- One of four landing legs of a 27.6 kg spraying drone; the tank is clamped to it as well.
- Datum: the skid's axis, which runs fore and aft. The leg leans inward 20° from upright.
- Foot: a fitting takes the leg's end square, 15 mm from the datum, with an M3 cross bolt at 27 mm. The fitting will be made to suit the leg's inside.
- Top: a level plate 496.5 mm above the datum. The socket under it has a 20.1 mm bore, reaches 42 mm down the leg and has an M4 cross bolt 27 mm from the top. Both bolts run fore and aft.
- The tank's clamp, also 20.1 mm bore, grips the leg 328 mm along it.
- Worst case, a nose-down landing: 300 N straight up at the foot.
- Pesticide and wash water. 2,000 a year.

The socket and the tank's clamp are both round and 20.1 mm in bore, so it is a plain 20 mm tube. Because the leg leans, an upright load bends it most where it enters the socket: 300 N x 166 mm = 50 N m. With a 1 mm wall the section modulus is 270 mm³, which gives 184 MPa. Aluminium 6061-T6 yields at about 240 MPa, which leaves little for a hard drop, so that needs a test. The leg weighs about 83 g.

The tube is sawn square at the foot. At the top it is mitred by 20°, so that its whole end bears on the level plate and the bolt isn't left to carry the push. It measures 513.4 mm along its axis. The cross holes are 3.4 and 4.5 mm, and the upper one lies inside the socket, away from the highest bending. Anodising protects it from the spray.

The part in CadQuery (millimetres):

```python
"""Leg. z runs up its axis from the sawn foot, which lies 15 mm up the leg from the skid's axis; x points outward, y along the skid."""

import math
import cadquery as cq

CLEAR = {3: 3.4, 4: 4.5}  # clearance holes of M3 and M4


def cos(angle):
    return math.cos(math.radians(angle))


TUBE_D = 30
PLATE_Z = 558
PLATE_T = 3
SEAT = 1.5  # gap between a 30 mm tube of the drone's frame and the plate above it
TUBE_LIFT = SEAT + TUBE_D / 2
LEVEL = PLATE_T / 2 + TUBE_LIFT
ARCH_TOP = 20.5
LOWER_TOP = PLATE_Z - LEVEL - ARCH_TOP
LOWER_UNDER = LOWER_TOP - PLATE_T
LEG_D = 20
LEG_WALL = 1
SPLAY = 20
SLEEVE_D = 40
SKID_Z = SLEEVE_D / 2
LEG_TOP = (LOWER_UNDER - SKID_Z) / cos(SPLAY)  # along a leg, from the skid's axis
TEE_SHOULDER = 15
TEE_BOLT = 27
LEG_BOLT = 27


def level_on_leg(height):
    """In a leg's frame: a level place on its axis, that high above the ground."""
    return cq.Location((0, 0, (height - SKID_Z) / cos(SPLAY)), (0, SPLAY, 0))


def cross_hole(diameter, length):
    """A hole along y."""
    return cq.Workplane("XZ").circle(diameter / 2).extrude(length / 2, both=True)


def tube(diameter, wall, length):
    return cq.Workplane("XY").circle(diameter / 2).circle(diameter / 2 - wall).extrude(length)


top = cq.Plane(cq.Location((0, 0, -TEE_SHOULDER)) * level_on_leg(LOWER_UNDER))
leg = tube(LEG_D, LEG_WALL, LEG_TOP).cut(
    cq.Workplane(top).rect(4 * LEG_D, 4 * LEG_D).extrude(2 * LEG_D)
)
for z, thread in ((TEE_BOLT, 3), (LEG_TOP - LEG_BOLT, 4)):
    leg = leg.cut(cross_hole(CLEAR[thread], 2 * LEG_D).translate((0, 0, z - TEE_SHOULDER)))

result = leg
```
